This tank feeds a drone's petrol engine and has to hold at least 30 litres. It stands on a flat floor 312 mm above ground, between frames at x 1174 and x 1720 (measured aft from the nose), and the structure above starts at z 541. On the rear frame, nut plates for the legs reach forward to x 1710. The body narrows around it: at x 1184 there is 440 mm of width at the top and 320 at the floor; at x 1706 there is 350 and 215.

Two 25 mm straps go over it, starting at x 1290 and 1540. Fittings with a 16 mm neck are needed for filling, in the front face at z 470; for the outlet, in the rear face at z 356; and for the vent, on top at x 1240, 72 mm right of centre. In flight 25 kg of fuel presses down at up to 3.8 g. The temperature range is -20 to 50 °C, and the volume is 40 a year.

Petrol and a closed, tapering shape point to a one-piece plastic tank. I choose HDPE, rotationally moulded in two mould halves: there is no seam to leak, and the mould is cheap enough for 40 a year. A blow mould would cost far more, and a welded aluminium tank would have long seams.

The tank follows the body. It is 410 mm wide at the top in front and 332 at the rear, and each side tucks in 62 mm towards the floor. It is 516 long and 218 high, with 11 mm left under the structure for the straps and for growth. Inside, the mean width of 303 × 212 × 510, less the rounded corners, gives about 31.8 litres.

The tank needs room to grow: petrol swells HDPE by about 2% and warming from 20 to 50 °C adds about 0.5%, which makes 5.5 mm in height and 13 mm in length, half of it towards the nut plates. So the top stops at z 530, where growth and the 1.5 mm straps take 7 of the 11 mm, and the rear face at x 1700, 10 mm from the nut plates. A tank of 33 litres, up to z 536 and back to x 1706, would grow 5.6 mm with 5 mm free above it, and 6.5 mm towards nut plates only 4 mm away.

All edges have a 35 mm radius, so the powder flows and the wall stays even at 3 mm. The floor carries the 930 N of fuel load. The three 16 mm ports are drilled after moulding.

CAD program (build123d, mm):

```python
"""Fuel tank."""

from build123d import *

PLY = 6
PITCH = {3: 0.5, 4: 0.7, 5: 0.8, 6: 1, 8: 1.25}
BEAM = 20
BEAM_Z = 286
TANK_X, TANK_Z, TANK_HALF, TANK_TUCK = (1184, 1700), (BEAM_Z + BEAM + PLY, 530), (205, 166), 62  # 31.8 litres, with room around it to swell
TANK_RADIUS = 35
TANK_WALL = 3
TANK_PORTS = (470, 356)
PORT_D = 16
TANK_VENT = (1240, 72)
DOWN = (0, 0, -1)
AFT = (1, 0, 0)
FORE = (-1, 0, 0)


def at_x(x):
    """The plane across the aircraft: its x is the span, its y the height."""
    return Plane.YZ.offset(x)


def rod(start, end, d):
    way = Vector(end) - Vector(start)
    return Solid.make_cylinder(d / 2, way.length, Plane(start, z_dir=way))


def facing(origin, out, x_dir=None):
    """A place whose z points out of the work."""
    return Plane(origin, x_dir=x_dir, z_dir=out).location


def hole(at, along, d, depth, thread=0):
    """A drilled hole; with a thread of that length, d is its major diameter."""
    return {"at": Vector(at), "along": Vector(along).normalized(), "d": d, "depth": depth, "thread": thread}


def drills(holes):
    """What the holes take away."""
    cuts = []
    for h in holes:
        start, tapped = h["at"] - h["along"] * 0.5, h["thread"]
        cuts.append(rod(start, h["at"] + h["along"] * (tapped or h["depth"]), h["d"]))
        if 0 < tapped < h["depth"]:
            cuts.append(rod(h["at"] + h["along"] * tapped, h["at"] + h["along"] * h["depth"], h["d"] - PITCH[h["d"]]))
    return cuts


def spot(place, *point):
    return (place * Pos(*point)).position


def way_in(place, *direction):
    return spot(place, *direction) - place.position


TANK_PORT_PLACES = [*(facing((x, 0, z), out) for x, z, out in zip(TANK_X, TANK_PORTS, (FORE, AFT))), Pos(*TANK_VENT, TANK_Z[1])]  # filler, outlet, vent


def tank_section(x, wall=0):
    """Corners of the tank across x: it narrows aft and downward with the hull."""
    half = TANK_HALF[0] + (TANK_HALF[1] - TANK_HALF[0]) * (x - TANK_X[0]) / (TANK_X[1] - TANK_X[0]) - 1.03 * wall
    tuck = TANK_TUCK * wall / (TANK_Z[1] - TANK_Z[0])
    low, high = TANK_Z[0] + wall, TANK_Z[1] - wall
    return [(half - TANK_TUCK + tuck, low), (half - tuck, high), (tuck - half, high), (TANK_TUCK - half - tuck, low)]


def tank_solid(wall=0):
    with BuildPart() as tank:
        for x in (TANK_X[0] + wall, TANK_X[1] - wall):
            with BuildSketch(at_x(x)):
                Polygon(*tank_section(x, wall), align=None)
        loft(ruled=True)
        fillet(tank.edges(), TANK_RADIUS - wall)
    return tank.part


TANK_HOLES = [hole(place.position, way_in(place, *DOWN), PORT_D, TANK_WALL + 2) for place in TANK_PORT_PLACES]

with BuildPart() as tank:
    add(tank_solid())
    add(tank_solid(TANK_WALL), mode=Mode.SUBTRACT)
    add(drills(TANK_HOLES), mode=Mode.SUBTRACT)

result = tank.part
```
